Each suspension damper of a 500 kg robot carrier hangs from a cross tube between two identical lugs. Design the lug. The datum is the centre of the damper's upper bolt.

- The tube's flat underside is 29 mm above the datum. The tube is 40 mm wide, measured along the bolt.
- The damper's eye is 24 mm wide along the bolt and 32 mm in diameter. The bolt is M10.
- In the plane square to the bolt, the damper leans 22° from vertical at its full length and 32° when fully compressed. It then also tilts 6° out of that plane, along the bolt.
- With a whole axle's load on one wheel, the damper is fully compressed and pushes with up to 6 kN, shared by the pair.
- The tube is steel. The lug is never removed from it, and meets rain and mud.
- Yearly need: 800.

Each lug takes 3 kN, of which the 32° lean turns 1.6 kN sideways in the lug's own plane. At the weld, 29 mm above the bolt, that is a 46 N m moment. A flat lug standing in that plane resists it edge-on. The 6° tilt pushes each lug along the bolt with 0.3 kN, which bends it flatwise with 9 N m.

I cut it by laser from 5 mm S355. The foot is 48 mm long and tapers to a 16 mm radius round the bolt. At the foot, bending is about 24 MPa edge-on and 46 MPa flatwise; with 11 MPa of direct pressure that makes about 80 MPa, against a yield strength of 355 MPa. The 10.5 mm hole fits the M10 bolt closely, and 3 kN on 10 × 5 mm gives 60 MPa of bearing pressure.

Two 5 mm lugs either side of the 24 mm eye still fit under the 40 mm tube. The shape is symmetrical, so one piece serves every position. Tumbling breaks the edges, and paint follows welding.

The part in FreeCAD (millimetres):

```python
"""Upper damper lug."""

import FreeCAD as App
import Part
from FreeCAD import Vector

CLEAR = {3: 3.4, 4: 4.5, 5: 5.5, 6: 6.6, 8: 9, 10: 10.5, 12: 12.5, 14: 14.5}  # holes for screws, ISO 273 up to M10, closer above
TUBE = 30
TOP = 580
UNDER_TOP = TOP - TUBE
LUG_T = 5
DAMPER_HIGH = (82, 521)
DAMPER_LUG_R = 16

reach = UNDER_TOP - DAMPER_HIGH[1]
foot = 3 * DAMPER_LUG_R
radius = DAMPER_LUG_R
hole = CLEAR[10]
thick = LUG_T

bottom = -thick / 2
sides = Part.makePolygon([
    Vector(radius, 0, bottom),
    Vector(foot / 2, reach, bottom),
    Vector(-foot / 2, reach, bottom),
    Vector(-radius, 0, bottom),
])
end = Part.Arc(
    Vector(-radius, 0, bottom),
    Vector(0, -radius, bottom),
    Vector(radius, 0, bottom),
).toShape()

plate = Part.Face(Part.Wire([end] + sides.Edges)).extrude(Vector(0, 0, thick))
plate = plate.cut(Part.makeCylinder(hole / 2, thick + 2, Vector(0, 0, bottom - 1)))

result = plate
Part.show(result)
```
